- Joins one end of a motor coil to a flexible circuit, at 0.125 A. Four go in each motor, so 8,000,000 a year.
- Datum: the top of the plastic block that is moulded round it.
- Below the datum there is 0.9 mm of plastic, with 1.0 mm of room to one side, toward the block's middle.
- From 0 to 0.30 mm above, two turns of 0.045 mm enamelled wire are wrapped round it and must not slip before soldering.
- From 0.30 to 0.45 mm the circuit lies over it, with a round 0.7 mm hole, and is soldered from above.
- Free height above the datum: 1.2 mm.
- Dipped in solder at 380 °C. A tug on the circuit must not pull it out.

The wire has to stay put until it is soldered, so the pin is square: its corners grip the turns. At 0.4 mm a side it measures 0.57 across the corners and passes the 0.7 mm hole with 0.07 a side for solder.

It is blanked from 0.4 mm phosphor bronze strip, so the sheet gives one side of the square and the die the other. Tumbling takes off the burr, and tin makes it solder quickly.

The pin is 1.65 mm long. Of this, 1.0 mm stands above the block, enough for the wraps, the circuit and a cone of solder. The other 0.65 mm is in the plastic and ends in a foot 0.7 mm long and 0.35 high. The foot reaches 0.3 mm past the stem, so a pull bears on plastic and not only on the grip of the sides.

The part in CadQuery (millimetres):

```python
"""Terminal pin. y runs up the pin from the motor shaft's axis; the top of the plastic block is at y = 3.55."""

import cadquery as cq

PIN_W = 0.4
PIN_FOOT_W, PIN_FOOT_H = 0.7, 0.35
PIN_Y0, PIN_Y1 = 2.9, 4.55
PIN_OUTLINE = [(PIN_W / 2, PIN_Y0), (PIN_W / 2, PIN_Y1), (-PIN_W / 2, PIN_Y1), (-PIN_W / 2, PIN_Y0 + PIN_FOOT_H),
               (PIN_W / 2 - PIN_FOOT_W, PIN_Y0 + PIN_FOOT_H), (PIN_W / 2 - PIN_FOOT_W, PIN_Y0)]

result = cq.Workplane("XY").polyline(PIN_OUTLINE).close().extrude(PIN_W)
```
